A 1.7 kg servo motor has to be held inside a robot's hollow lower arm, where it drives a toothed belt up to the elbow. Put the origin on the shoulder axis, with y along the arm; the elbow is at y = 360.

The arm offers three posts with M5 threads at (-52, 24), (44, 36) and (29, 122), their tops in one plane. The motor hangs below that plane with its shaft at (2, 77.5). It has a 50 mm pilot, 3 mm high, and four M4 screws on a 70 mm circle at 45 degrees, which come up through its flange. The belt is endless and its pulleys have flanges, so it is looped over them before the motor is screwed to the posts. The motor must then shift 1.5 mm each way along y to tension it.

The pulley starts 5 mm above the posts. The belt pulls about 200 N, 23 mm above them. A cast boss of 5 mm radius stands at (45, 80) and runs into the wall beside it. 1,500 a year.

Everything lies in one plane, and only 5 mm is free below the pulley. A flat plate of 4.76 mm therefore does the job. I choose S235 steel because the motor's M4 threads are cut straight into it, with nearly seven turns each. The belt's 200 N at 23 mm tips the plate with only 4.6 N m.

The outline, the pilot hole and the slots are laser cut. The four threads are then drilled and tapped in a jig, and the plate is tumbled and zinc plated.

The three fixing holes are slots 5.5 mm wide with 3 mm of travel along the arm, so the whole plate slides to tension the belt. The pilot hole is 50.4 mm, and the pulley's hub can pass into it. A hollow of 32 mm radius in one edge goes round the cast boss and leaves about 5 mm of air.

The part in build123d (millimetres):

```python
"""Elbow motor plate."""

import math
from typing import NamedTuple
from build123d import *

class Servo(NamedTuple):
    square: float
    length: float
    flange: float
    pilot: float
    circle: float
    screw: int
    shaft: float
    shaft_length: float
    socket: float = 0


class Belt(NamedTuple):
    pitch: float
    width: float
    teeth: int
    back: float
    land: float
    tooth: tuple
    groove: tuple
    face: float
    rim: float
    hub_length: float
    screw: int


def polar(radius, angle, centre=(0, 0)):
    return (centre[0] + radius * math.cos(math.radians(angle)), centre[1] + radius * math.sin(math.radians(angle)))


def ring(diameter, count, first=0, centre=(0, 0)):
    return [polar(diameter / 2, first + 360 * k / count, centre) for k in range(count)]


def heading(a, b):
    return math.degrees(math.atan2(b[1] - a[1], b[0] - a[0]))


LOWER_ARM_LENGTH = 360
PITCH = {3: 0.5, 4: 0.7, 5: 0.8, 6: 1, 8: 1.25, 10: 1, 12: 1.75, 16: 1.5, 20: 1.5}  # plugs, plungers and glands have fine threads
CLEAR = {3: 3.4, 4: 4.5, 5: 5.5, 6: 6.6, 8: 9, 12: 13}
PLATE = 4.76
MARK_DEPTH = 0.8  # of a V notch; this plate has none
ELBOW_MOTOR = Servo(60, 118, 7, 50, 70, 4, 14, 30)
PILOT_PLAY = 0.4  # the pilot hole is so much wider than the motor's pilot
HTD5 = Belt(5, 15, 140, 1.17, 0.57, ((0.6, 1.9), (1.4, 1), (1.8, 0)), (3.2, 2.2), 17, 1.5, 8, 4)
HTD3 = Belt(3, 9, 80, 0.8, 0.38, ((0.35, 1.15), (0.85, 0.55), (1.1, 0)), (2, 1.3), 10.3, 1.2, 7.5, 3)
PULLEYS = {"Elbow pulley": (HTD5, 30, 12, 32), "Elbow motor pulley": (HTD5, 24, 14, 28), "Axis 5 pulley": (HTD3, 54, 15, 30),
           "Axis 6 pulley": (HTD3, 54, 8, 22), "Wrist motor pulley": (HTD3, 18, 8, 21)}  # belt, teeth, bore, hub
ELBOW_MOTOR_X, ELBOW_PLATE_SCREWS = 2, [(-52, 24), (44, 36), (29, 122)]
ELBOW_PLATE = [(-52, 24, 8), (43.5, 36, 7.5), (65, 88, -32), (28, 123, 7.5), (-24, 108, 6)]
FLIP = Rot(180, 0, 0)


class Level(NamedTuple):
    """A face at z over a plane, which looks to the plane's upper side (1) or lower side (-1)."""
    z: float
    side: int
    plane: Plane

    def at(self, point):
        return Location(self.plane) * Pos(*point, self.z) * (Location() if self.side > 0 else FLIP)


def top(z, plane=Plane.XY):
    return Level(z, 1, plane)


class Flat(NamedTuple):
    """A milled face; all that stands on it within the window (x0, y0, x1, y1) goes."""
    level: Level
    window: tuple = (-500, -500, 500, 500)
    high: float = 12


class Holes(NamedTuple):
    """Drilled holes. kind: plain, tapped or reamed. sink: diameter and height of a counterbore or spot face that ends on the level."""
    level: Level
    points: list
    d: float
    deep: float
    kind: str = "plain"
    sink: tuple = None


class Seat(NamedTuple):
    """A stepped bore: (diameter, depth) for each step; the diameters in fits are fine-bored, with a lead-in."""
    level: Level
    at: tuple
    steps: tuple
    fits: tuple = ()
    high: float = 0


class Stub(NamedTuple):
    """A stepped journal that ends on the level: (diameter, depth) for each step."""
    level: Level
    steps: tuple


class Groove(NamedTuple):
    """What a disc cutter takes from a bore, from the level up: a circlip's groove, or a seat behind a shoulder."""
    level: Level
    at: tuple
    d: float
    width: float
    cutter: float


class Mark(NamedTuple):
    """A V notch from a to b."""
    level: Level
    a: tuple
    b: tuple


def tapped(level, points, size, deep, sink=None):
    return Holes(level, points, size, deep, "tapped", sink)


def motor_bolts(motor, at, turn=0):
    return ring(motor.circle, 4, 45 + turn, at)


def loop(circles, grow=0):
    """The face inside a band that runs anticlockwise round the circles (x, y, r); a negative radius is a hollow bend."""
    circles = [(Vector(x, y), r + grow) for x, y, r in circles]
    normals = []
    for (a, ra), (b, rb) in zip(circles, circles[1:] + circles[:1]):
        normals.append(heading(tuple(a), tuple(b)) - math.degrees(math.acos((ra - rb) / (b - a).length)))
    edges = []
    for k, (centre, r) in enumerate(circles):
        start, end = normals[k - 1], normals[k]
        sweep = (end - start) % 360 if r > 0 else -((start - end) % 360)
        arc = [centre + Vector(polar(r, start + sweep * part)) for part in (0, 0.5, 1)]
        after, after_r = circles[(k + 1) % len(circles)]
        edges += [Edge.make_three_point_arc(*arc), Edge.make_line(arc[2], after + Vector(polar(after_r, end)))]
    return Face(Wire(edges))


def section(points):
    """A face in the XZ plane through (x, z) or (x, z, corner radius)."""
    face = Face(Wire.make_polygon([(p[0], 0, p[1]) for p in points]))
    for x, z, radius in (p for p in points if len(p) == 3):
        face = face.fillet_2d(radius, [face.vertices().sort_by_distance((x, 0, z))[0]])
    return face


def spun(points, place=Location()):
    return Solid.revolve(section(points), 360, Axis.Z).moved(place)


def slab(points, half=300, place=Location()):
    """A side profile, extruded to both sides."""
    return Solid.extrude(section(points), (0, 2 * half, 0)).moved(place * Pos(0, -half, 0))


def drill_size(holes):
    return {"plain": holes.d, "tapped": round(holes.d - PITCH.get(holes.d, 0) + 0.01, 1), "reamed": round(holes.d - (0.2 if holes.d < 13 else 0.5), 1)}[holes.kind]


def drill_depth(holes):
    return holes.deep + {"plain": 0, "tapped": 2 * PITCH.get(holes.d, 0), "reamed": 1}[holes.kind]


def cutters(feature):
    """The solids that a machined feature takes away."""
    level = feature.level
    if isinstance(feature, Holes):
        r, core, end = feature.d / 2, drill_size(feature) / 2, -drill_depth(feature)
        mouth = [(0, feature.sink[1]), (feature.sink[0] / 2, feature.sink[1]), (feature.sink[0] / 2, 0)] if feature.sink else [(0, 0)]
        step = [(r, -feature.deep), (core, -feature.deep)] if core < r else []
        shank = [(r, 0), *step, (core, end), (0, end - 0.6 * core)] if r else [(0, 0)]
        return [spun(mouth + shank, level.at(p)) for p in feature.points]
    if isinstance(feature, Seat):
        points, z = [(0, feature.high)], feature.high
        for d, deep in feature.steps:
            points += [(d / 2 + 0.5, z), (d / 2, z - 0.5)] if d in feature.fits and z <= 0 else [(d / 2, z)]
            points.append((d / 2, z := -deep))
        return [spun([*points, (0, z)], level.at(feature.at))]
    if isinstance(feature, Stub):
        steps = tuple((d, -deep) for d, deep in feature.steps)
        (first, _), (last, floor) = steps[0], steps[-1]
        edge = [(d / 2, z) for (d, low), high in zip(steps, (-0.5, *(z for _, z in steps))) for z in (high, low)]
        return [spun([(first / 2 - 0.5, 0), *edge, (last / 2 + 4, floor), (last / 2 + 4, 0)], level.at((0, 0)))]
    if isinstance(feature, Groove):
        return [Solid.make_cylinder(feature.d / 2, feature.width).moved(level.at(feature.at))]
    if isinstance(feature, Mark):
        half, vee = math.dist(feature.a, feature.b) / 2, [(0, -MARK_DEPTH), (2 * MARK_DEPTH, MARK_DEPTH)]
        place = Location(level.plane.offset(level.z)) * Pos(*feature.a) * Rot(0, 0, heading(feature.a, feature.b)) * (Location() if level.side > 0 else FLIP)
        return [slab([*vee, (-2 * MARK_DEPTH, MARK_DEPTH)], half, place * Pos(half, 0) * Rot(0, 0, 90)), spun([*vee, (0, MARK_DEPTH)], place * Pos(0, 0, 0.03))]
    if isinstance(feature, Flat):
        x0, y0, x1, y1 = feature.window
        face = Face(Wire.make_polygon([(x0, y0), (x1, y0), (x1, y1), (x0, y1)]))
    else:
        face = loop(feature.outline)
    return [Solid.extrude(face, (0, 0, level.side * feature.high)).moved(Location(level.plane.offset(level.z)))]


def machine(features):
    """Cuts the features from the part that is being built."""
    for feature in features:
        add(cutters(feature), mode=Mode.SUBTRACT)


def belt_span(belt, large, small):
    """The distance between two pulleys on which the belt is taut."""
    free = belt.pitch * (belt.teeth - (large + small) / 2)
    return (free + math.sqrt(free**2 - 2 * (belt.pitch * (large - small) / math.pi) ** 2)) / 4


ELBOW_SPAN = belt_span(HTD5, PULLEYS["Elbow pulley"][1], PULLEYS["Elbow motor pulley"][1])
ELBOW_MOTOR_AT = (ELBOW_MOTOR_X, LOWER_ARM_LENGTH - math.sqrt(ELBOW_SPAN**2 - ELBOW_MOTOR_X**2))


class Plate(NamedTuple):
    """A flat piece from z = 0 up: cut holes as (points, diameter), cut windows as outlines, what is machined afterwards, and the radius of tabs round the holes."""
    outline: list
    thick: float
    holes: tuple = ()
    windows: tuple = ()
    cuts: tuple = ()
    tabs: float = 0


def slots(points, size, travel=(-1.5, 1.5)):
    return tuple([(x, y + end, CLEAR[size] / 2) for end in travel] for x, y in points)


def openings(piece):
    """The faces of a plate's windows, less its tabs."""
    tabs = [Face(Wire.make_circle(piece.tabs)).moved(Pos(*p)) for points, _ in piece.holes for p in points if piece.tabs]
    return [loop(window).cut(*tabs).face() if tabs else loop(window) for window in piece.windows]


ELBOW_MOTOR_PLATE = Plate(ELBOW_PLATE, PLATE, (([ELBOW_MOTOR_AT], ELBOW_MOTOR.pilot + PILOT_PLAY),), slots(ELBOW_PLATE_SCREWS, 5), (tapped(top(PLATE), motor_bolts(ELBOW_MOTOR, ELBOW_MOTOR_AT), 4, 7),))
piece = ELBOW_MOTOR_PLATE

windows = openings(piece)
with BuildPart() as part:
    with BuildSketch():
        add(loop(piece.outline))
        for window in windows:
            add(window, mode=Mode.SUBTRACT)
        for points, diameter in piece.holes:
            with Locations(*points):
                Circle(diameter / 2, mode=Mode.SUBTRACT)
    extrude(amount=piece.thick, dir=(0, 0, 1))
    machine(piece.cuts)

result = part.part
```
